A mower's cutting unit hangs on two level arms, one above the other, and swings up and down by 8.9° each way. You have the upper one. Datum: the fixed pivot line, x from the centre, y to the rear.

- Fixed brackets at x ±52, y 0, and the unit's uprights at x ±52, y 130. Each is a fork 10.6 mm wide inside, with a 6 mm pin.
- Height rod at x 0, y 83: 10 mm wide, held by a 6 mm pin whose grip is 17.3 mm long. It lifts the arm.
- The motor pod, 66 across and centred at y 116, stays level with its top 15 mm below the rear pivots. Its lead loops above it, so keep that space free.

The unit hangs at y 130 with 10 N; count on 30 N in a knock. Wet clippings everywhere. We build 40,000 a year.

One frame keeps both sides in step and gives the height rod something to lift. It is moulded in PA6-GF30, parted in its middle plane, with the pivot holes formed by two slides.

The side bars are 10 mm wide for the 10.6 mm forks and 14 high. Pockets from above and below leave an I-section with a 2.6 mm web, which saves material and avoids sinks.

The cross beam lies at y 46, well ahead of the pod, so the lead has its room. From it two cheeks, 3.3 mm thick, reach back to the rod at y 83. A knock of 30 N becomes 30 × 130/83 = 47 N there. Each cheek takes half of it over 28 mm, which gives about 6 MPa.

The slides' core pins must cross the side bars to reach the cheeks, so the bars are left solid round a hole at y 83 too. All holes are 6.2 mm, free on their pins.

CAD program (build123d, mm):

```python
"""Upper arm."""

import math
from build123d import *

CUT = Mode.SUBTRACT
DRAFT = 1
ARM_X, ARM_W, ARM_L, ARM_EYE_R = 52, 10, 130, 7
PIVOT_Y = -238
CHEEK_IN, CHEEK_OUT = 5.3, 8.6
PIN_D = 6
DIAL_Y = -155
ACROSS = Plane.YZ  # sketches of y and z, drawn out along x


def slope(degrees):
    return math.tan(math.radians(degrees))


def rect(x0, x1, y0, y1):
    return [(x0, y0), (x1, y0), (x1, y1), (x0, y1)]


def around(x, y, w, h):
    return rect(x - w / 2, x + w / 2, y - h / 2, y + h / 2)


def contour(corners, r=0, z=0, grow=0):
    """A polygon with corners of radius r at height z, grown outward all round."""
    spots = [Vector(*c) for c in corners]
    if sum(a.cross(b).Z for a, b in zip(spots, spots[1:] + spots[:1])) < 0:
        spots.reverse()
    turns = []
    for a, p, b in zip(spots[-1:] + spots, spots, spots[1:] + spots[:1]):
        into, out = (p - a).normalized(), (b - p).normalized()
        angle = math.atan2(into.cross(out).Z, into.dot(out))
        mitre = Vector(into.Y + out.Y, -into.X - out.X).normalized()
        p = p + mitre * (grow / math.cos(angle / 2)) + Vector(0, 0, z)
        radius = math.copysign(max(r + math.copysign(1, angle) * grow, 0.3), angle) if r else 0
        run = radius * math.tan(angle / 2)
        turns.append((p - into * run, p - mitre * (radius * (1 / math.cos(angle / 2) - 1)), p + out * run))
    edges = []
    for turn, following in zip(turns, turns[1:] + turns[:1]):
        edges += ([Edge.make_three_point_arc(*turn)] if r else []) + [Edge.make_line(turn[2], following[0])]
    return Wire(edges)


def pad(corners, z0, z1, r=0, grow=0, draft=DRAFT, on=Plane.XY):
    """A drafted extrusion from z0 to z1, which narrows toward z1."""
    return on * Solid.make_loft([contour(corners, r, z0, grow), contour(corners, r, z1, grow - abs(z1 - z0) * slope(draft))], ruled=True)


def peg(x, y, z0, z1, d, draft=DRAFT, on=Plane.XY):
    """A round boss or core pin, d across at z0, which narrows toward z1."""
    base, length = Plane((x, y, z0), x_dir=(1, 0, 0), z_dir=(0, 0, z1 - z0)), abs(z1 - z0)
    return on * (Solid.make_cone(d / 2, d / 2 - length * slope(draft), length, base) if draft else Solid.make_cylinder(d / 2, length, base))


def paired(*solids):
    return [*solids, *(s.mirror(Plane.YZ) for s in solids)]


def arm_cores(lifts):
    """The left side's pivot holes; the origin is the fixed pivot."""
    return [peg(y, 0, 0, 110, PIN_D + 0.2, 0, ACROSS) for y in (0, ARM_L, *[DIAL_Y - PIVOT_Y] * lifts)]


def arm_bar(x0, x1, y0, y1):
    with BuildSketch(ACROSS.offset(x0 - 1)) as side:
        with Locations(((y0 + y1) / 2, 0)):
            SlotCenterToCenter(y1 - y0, 2 * ARM_EYE_R)
    return Solid.extrude(side.sketch.face(), (x1 - x0 + 2, 0, 0)) & pad(rect(x0, x1, y0 - 10, y1 + 10), 0, 10)


def arm_blank(lifts):
    """A frame of I-section. The upper one reaches back to the height rod with two cheeks."""
    cross, boss, pin = *((46, 6) if lifts else (24, 1.2)), DIAL_Y - PIVOT_Y
    x0, x1 = ARM_X - ARM_W / 2, ARM_X + ARM_W / 2
    with BuildPart() as arm:
        add(paired(arm_bar(x0, x1, 0, ARM_L), *[arm_bar(CHEEK_IN, CHEEK_OUT, cross + 3, pin)] * lifts))
        add(pad(rect(-ARM_X, ARM_X, cross - 9, cross + 9), 0, ARM_EYE_R - 1))
        bays = [rect(x0 + 2.5, x1 - 2.5, a, b) for a, b in ((6, 40), (42.5, pin - boss), (pin + boss, ARM_L - 6))] + [rect(a, b, cross - 6.4, cross + 6.4) for a, b in ((CHEEK_OUT + 0.5, 26), (28.4, x0 - 0.5))]
        add([*paired(*(pad(bay, 1.3, 9, 1, draft=-1) for bay in bays)), pad(around(0, cross, 2 * CHEEK_IN - 1, 12.8), 1.3, 9, 1, draft=-1)], mode=CUT)
        mirror(about=Plane.XY)
    return arm.part


with BuildPart() as arm:
    add(arm_blank(True))
    add(paired(*arm_cores(True)), mode=CUT)

result = arm.part
```
